A hands-free microphone listens through a grille in a car's roof console, and this part holds it there and keeps out noise from behind. The datum is the grille's inside face, at the centre of a field of small holes 12 x 28.3 mm. Round the field stands a collar 4.5 mm high, 14.5 x 31.1 mm inside at its mouth with 1.5 mm corners. The capsule is 9.7 mm across and 4.5 mm long, with its leads at the back. Behind the grille 40 mm is free. The cabin is dry, at -20 to 70 °C, and the volume is 200,000 a year.

Sealing, gripping and damping all point to one soft piece, so it is pressed in EPDM rubber, which bears the temperature range.

The block is 15 x 31.6 mm and 4.5 mm deep. It is 0.5 mm larger than the collar each way, so it holds by its own squeeze. A pocket 12.4 x 29 mm and 2 mm deep faces the grille and leaves every hole open, while a 1.3 mm rim seals round them. Sound passes through a 6 mm hole in the floor.

Behind that, a 14 mm round neck has a 9.2 mm bore that stretches over the 9.7 mm capsule and grips its full 4.5 mm length. The capsule stops on a ledge round the 6 mm hole. The mould parts in the floor, so both pockets pull straight out.

The model, in CadQuery:

```python
"""Microphone boot."""

from math import radians, tan
import cadquery as cq

RIB_DRAFT = 0.5
BOOT = (15, 31.6)
BOOT_H = 4.5


def rib(length, width, depth, r):
    """Drafted block or pocket, at full size at z = 0, narrowing downward."""
    plan = cq.Sketch().rect(length, width).vertices().fillet(r)
    return cq.Workplane("XY").placeSketch(plan).extrude(depth, taper=RIB_DRAFT).mirror("XY")


def post(d, z0, z1):
    """Drafted post, d across at z0, narrowing down to z1."""
    h = z0 - z1
    return cq.Workplane(
        obj=cq.Solid.makeCone(
            d / 2, d / 2 - h * tan(radians(RIB_DRAFT)), h, cq.Vector(0, 0, z0), cq.Vector(0, 0, -1)
        )
    )


def pin(d, z0, z1):
    """Straight hole."""
    return cq.Workplane("XY", origin=(0, 0, z0)).circle(d / 2).extrude(z1 - z0)


result = (
    rib(*BOOT, BOOT_H, r=1.5)
    .union(post(14, -BOOT_H, -BOOT_H - 3.5))
    .cut(rib(BOOT[0] - 2.6, BOOT[1] - 2.6, 2, r=1))
    .cut(pin(6, 0, -BOOT_H))
    .cut(pin(9.2, -BOOT_H + 1, -BOOT_H - 3.5))  # grips a 9.7 mm capsule
)
```
